An indoor toy quadcopter flies on four propellers, two of them turning anticlockwise seen from above. This is the anticlockwise one. Heights are from the floor, on the motor's axis.

- Lift 0.138 N at about 23,200 rpm, and 0.23 N at 30,000 rpm.
- Take no more than 1.06 mN·m at full speed.
- Fit a plain 1.0 mm steel shaft that ends at z 35.4 mm. It is pushed on and pulled off by hand, without tools.
- Stay clear of the motor housing, whose top is at z 30.2 mm.
- Turn inside a guard ring of 26.5 mm bore radius, whose top is at z 35 mm.
- Survive knocks against furniture and fingers.
- 300,000 a year.

Knocks call for a tough, light plastic, so hub and two blades are one PP injection moulding. The diameter is 48 mm, which leaves about 2.6 mm to the ring.

The chord grows to 8.4 mm at two thirds of the radius. The blade flattens outward, from about 25° near the hub to 15° at 14 mm radius, because the outer sections move faster. It is about 0.9 mm thick over most of its length, so that PP fills it. At 30,000 rpm the pull at the blade's root is about 3 MPa (density × speed² × about 350 mm²), far below what PP bears.

The shaft is plain, so the bore has to grip: three flats lie on a 0.9 mm circle and are crushed by the 1.0 mm shaft. The bore is blind and its floor stops on the shaft's end. That gives 4.7 mm of depth and keeps the hub 0.5 mm above the housing.

CAD program (CadQuery, mm):

```python
"""Propeller CCW."""

import math
import cadquery as cq

DRAFT = 1
SLOPE = math.tan(math.radians(DRAFT))
MOTOR_TOP = 29.4
SHAFT_D, SHAFT_OUT = 1, 6
PROP_R, PROP_Z = 24, 34.7
HUB_BOTTOM, HUB_TOP, HUB_STEM_D, HUB_HEAD_D = 30.7, 37.6, 3.7, 4.8
HUB_HOLE_D, HUB_HOLE_DEPTH = 1, 1.1
PROP_BORE, PROP_GRIP_D = SHAFT_D + 0.04, SHAFT_D - 0.1  # three flats in the bore are crushed by the 1.0 shaft
CAMBER = 0.3  # a share of the blade's thickness
BLADE = [(1, 3.6, 1.7, 1.1), (3, 5.2, 2.4, 1.05), (5.5, 6.3, 2.5, 1), (8, 7.1, 2.5, 0.95), (11, 7.9, 2.4, 0.9), (14, 8.4, 2.2, 0.9),
         (17, 8.4, 2, 0.9), (19.5, 7.6, 1.7, 0.9), (21.5, 6.2, 1.3, 0.9), (23, 4.1, 0.8, 0.85), (23.7, 2.4, 0.45, 0.8), (PROP_R, 1, 0.2, 0.75)]


def turned(points):
    """A profile of (radius, z) revolved about z."""
    return cq.Workplane("YZ").polyline(points).close().revolve(360, (0, 0, 0), (0, 1, 0))


def blades():
    """Two cambered blades that lift when they turn anticlockwise."""
    def height(t):
        up = -round(math.cos(t), 6)
        return CAMBER * up**2 + math.copysign(abs(up) ** 0.8, up) / 2
    turns, sections = [2 * math.pi * k / 16 for k in range(16)], []
    for r, chord, rise, thick in BLADE:
        points = [cq.Vector(r, chord / 2 * math.sin(t), PROP_Z + rise / 2 * math.sin(t) + thick * height(t)) for t in turns]
        sections.append(cq.Wire.assembleEdges([cq.Edge.makeSpline(points, periodic=True, parameters=list(range(17)))]))
    blade = cq.Workplane(obj=cq.Solid.makeLoft(sections))
    return blade.add(blade.rotate((0, 0, 0), (0, 0, 1), 180))


def under_blades(reach=6):
    """All that lies under the twisted surface through both blades' chords."""
    rows = [(r, rise / chord) for r, chord, rise, _ in BLADE[:-3]] + [(PROP_R + reach, BLADE[-1][2] / BLADE[-1][1])]
    rows = [(-r, -slope) for r, slope in reversed(rows)] + rows
    sections = [cq.Wire.makePolygon([cq.Vector(r, -reach, PROP_Z - slope * reach), cq.Vector(r, reach, PROP_Z + slope * reach),
                                     cq.Vector(r, reach, PROP_Z - 12), cq.Vector(r, -reach, PROP_Z - 12)], close=True)
                for r, slope in rows]
    return cq.Workplane(obj=cq.Solid.makeLoft(sections, True))


def hub_head():
    low, shoulder = PROP_Z - 2.5, HUB_TOP - 1.9
    r, top_r = HUB_HEAD_D / 2 - 0.02, 0.9
    # the dome leaves the shoulder at the draft angle
    run, rise = r - top_r, HUB_TOP - shoulder
    bulge = math.tan((math.atan2(run, rise) - math.radians(DRAFT)) / 2)
    middle = ((r + top_r + rise * bulge) / 2, (shoulder + HUB_TOP + run * bulge) / 2)
    return (
        cq.Workplane("YZ")
        .moveTo(0, HUB_TOP)
        .lineTo(0, low)
        .lineTo(HUB_HEAD_D / 2 + 0.05, low)
        .lineTo(r, shoulder)
        .threePointArc(middle, (top_r, HUB_TOP))
        .close()
        .revolve(360, (0, 0, 0), (0, 1, 0))
    )


def hub_stem():
    r = HUB_STEM_D / 2
    return turned([(0, HUB_BOTTOM), (r - 0.3, HUB_BOTTOM), (r - 0.05, HUB_BOTTOM + 0.3), (r + 0.05, PROP_Z + 1.5), (0, PROP_Z + 1.5)])


def hub_bore():
    """Blind: its floor stops on the shaft's end, and keeps the hub clear of the housing."""
    depth = MOTOR_TOP + SHAFT_OUT - HUB_BOTTOM
    base = cq.Workplane("XY", origin=(0, 0, HUB_BOTTOM))
    # a triangle's corners lie twice as far out as its flats
    corners = [(PROP_GRIP_D * math.cos(a), PROP_GRIP_D * math.sin(a)) for a in (0, 2 * math.pi / 3, 4 * math.pi / 3)]
    flats = base.polyline(corners).close().extrude(depth)
    mouth = turned([(0, HUB_BOTTOM), (PROP_BORE / 2 + 0.25, HUB_BOTTOM), (PROP_GRIP_D / 2 - 0.05, HUB_BOTTOM + 0.5), (0, HUB_BOTTOM + 0.5)])
    return cq.Workplane("XY", origin=(0, 0, HUB_BOTTOM)).circle(PROP_BORE / 2).extrude(depth).intersect(flats).union(mouth)


def hub_hole():
    r, floor = HUB_HOLE_D / 2, HUB_TOP - HUB_HOLE_DEPTH
    return turned([(0, HUB_TOP), (r + HUB_HOLE_DEPTH * SLOPE, HUB_TOP), (r, floor), (0, floor)])


result = (
    hub_head()
    .cut(under_blades())  # the head ends where it meets the blades' surface
    .union(hub_stem())
    .union(blades())
    .cut(hub_bore())
    .cut(hub_hole())
)
```
